On the underside of a small pneumatic piston sits a brittle ring magnet, 15 x 10 x 1.5, glued on a hub and flush with the piston's end. Design the piece that keeps it there if the glue lets go.

Taking the piston's end as zero, a recess 7.5 across goes 1.5 up into it. An M3 countersunk screw, head 6.72 across at 90°, passes up through your piece and the piston into the rod. At the end of the stroke your piece lands on a fixed boss 10 across, whose face is then 1.15 below zero. Nothing else may touch the boss.

Air and spring drive the piston down with up to 182 N, and the screw carries that pull to the rod. The cylinder is 16 across, and air enters from the side at this level. A magnetic switch reads the magnet through the wall. Quantity: 600 a year.

Steel here would draw the magnet's field away from the switch, so the retainer is 6061-T6, turned from bar.

It is a flange with a spigot. The spigot is 7.4 across and 1.65 long, while the recess is 1.5 deep. It therefore seats on the piston and holds the flange 0.15 mm off the magnet. The screw clamps metal to metal, and the brittle ring carries none of its force.

The flange is 13 across, so it overlaps the magnet by 1.5 mm all round and still leaves a 1.5 mm ring for air inside the cylinder. At 1 mm thick it puts the landing face at the required 1.15.

The countersink is cut 0.2 mm deeper than the screw's head needs. The flange then meets the boss, and the screw doesn't.

The model, in FreeCAD:

```python
"""Magnet retainer, spigot up. z = 0 is the face that lands on the boss, 1.15 below the piston's end."""

import FreeCAD as App
import Part
from FreeCAD import Vector

BOLT_HOLE = 3.4
LEAD_IN = 0.3
RETAINER_D, RETAINER_FLANGE_T = 13, 1
SPIGOT_SEAT_D, SPIGOT_SEAT_DEPTH, SPIGOT_PLAY = 7.5, 1.5, 0.1
HEAD_D, HEAD_SUNK = 6.72, 0.2  # ISO 10642 M3
MAGNET_PLAY = 0.15
RETAINER_L = RETAINER_FLANGE_T + MAGNET_PLAY + SPIGOT_SEAT_DEPTH  # its spigot seats in the piston, and the flange stays off the magnet

SPIGOT_D = SPIGOT_SEAT_D - SPIGOT_PLAY

flange = Part.makeCylinder(RETAINER_D / 2, RETAINER_FLANGE_T)
spigot = Part.makeCylinder(SPIGOT_D / 2, RETAINER_L - LEAD_IN)
lead_in = Part.makeCone(SPIGOT_D / 2, SPIGOT_D / 2 - LEAD_IN, LEAD_IN, Vector(0, 0, RETAINER_L - LEAD_IN))
retainer = flange.multiFuse([spigot, lead_in]).removeSplitter()

# 90 degree countersink, open at z = 0
sink_r = HEAD_D / 2 + HEAD_SUNK
bolt_hole = Part.makeCylinder(BOLT_HOLE / 2, RETAINER_L + 2, Vector(0, 0, -1))
countersink = Part.makeCone(sink_r, BOLT_HOLE / 2, sink_r - BOLT_HOLE / 2)

result = retainer.cut(bolt_hole).cut(countersink).removeSplitter()
Part.show(result)
```
